Design the piece that holds one hinge peg of a vacuum robot's lid up against the underside of the deck, and lets it turn by 105° for years without care. The peg is 3 mm thick and sticks out 4.2 from the flank of the lid's arm. Taking that flank and the peg's axis as datum, the deck's underside is 2.2 above the axis, and a pad on it, 3 wide and 3.6 long, centred 2.4 out, comes down to 1.6 above. A boss for a 2.2 mm screw, 4.8 across, ends 2.5 below the axis, 9.5 out. If the open lid is nudged past its stop, the peg presses down with 17 N. We use 200,000 a year.

The peg turns directly in this piece, so it is moulded in acetal, which slides well without grease and is strong for its size.

A block 6 wide and 4.2 long has a round-bottomed slot, 3.15 wide and open upward. The peg drops in from above, and the deck's pad closes the slot. The same pad fits between the slot's sides, so one screw is enough: the keeper can't turn about it.

A foot 1.4 thick runs from the block under the boss. The peg's 17 N acts about 5.2 from the edge of the 4.2 mm screw head that holds the foot up: 17 x 5.2 / (6 x 1.4² / 6) = 45 MPa, against about 65 for acetal. That is enough for a nudge but no more, so the foot is the weak place if someone leans on the lid.

Slot and screw hole both run upward, and a plain two-part mould makes it.

The model, in CadQuery:

```python
"""Hinge keeper. A seat for the lid's peg, open toward the deck; the pad on the deck closes it and keeps the keeper from turning.
x = 0 is the block's end, 0.3 clear of the arm's flank. The peg's axis lies at y = 0, z = 57.5; z counts up from the floor under the robot."""

import cadquery as cq

DRAFT = 0.6  # degrees, on the block's sides
WALL = 2.3  # thickness of the deck
PLAY = 0.15  # of the peg in its slot, on the diameter
SMALL = 2.2  # tapping screw
CLEAR = {SMALL: 2.5}
HEIGHT = 62
CEILING = HEIGHT - WALL
HINGE_Z = 57.5
PEG_D, PEG_L = 3, 4.2
KEEPER_Z = 55
KEEPER_SCREW = 9.2


def span(x0, x1, y0, y1, r):
    return (
        cq.Sketch()
        .push([((x0 + x1) / 2, (y0 + y1) / 2)])
        .rect(x1 - x0, y1 - y0)
        .reset()
        .vertices()
        .fillet(r)
    )


plate = (
    cq.Workplane("XY", origin=(0, 0, KEEPER_Z - 1.4))
    .placeSketch(span(0, KEEPER_SCREW + 3, -3, 3, 1))
    .extrude(1.4)
)
block = (
    cq.Workplane("XY", origin=(0, 0, KEEPER_Z))
    .placeSketch(span(0, PEG_L, -3, 3, 1))
    .extrude(CEILING - 0.1 - KEEPER_Z, taper=DRAFT)
)

r = (PEG_D + PLAY) / 2
slot = (
    cq.Workplane("YZ", origin=(-1, 0, 0))
    .polyline([(-r - 0.05, CEILING), (-r, HINGE_Z - r), (r, HINGE_Z - r), (r + 0.05, CEILING)])
    .close()
    .extrude(PEG_L + 2)
    .edges("|X")
    .edges("<Z")
    .fillet(r - 0.1)
)
screw_hole = (
    cq.Workplane("XY", origin=(KEEPER_SCREW, 0, KEEPER_Z - 1.4))
    .circle(CLEAR[SMALL] / 2)
    .extrude(1.4)
)

result = plate.union(block).cut(slot).cut(screw_hole)
```
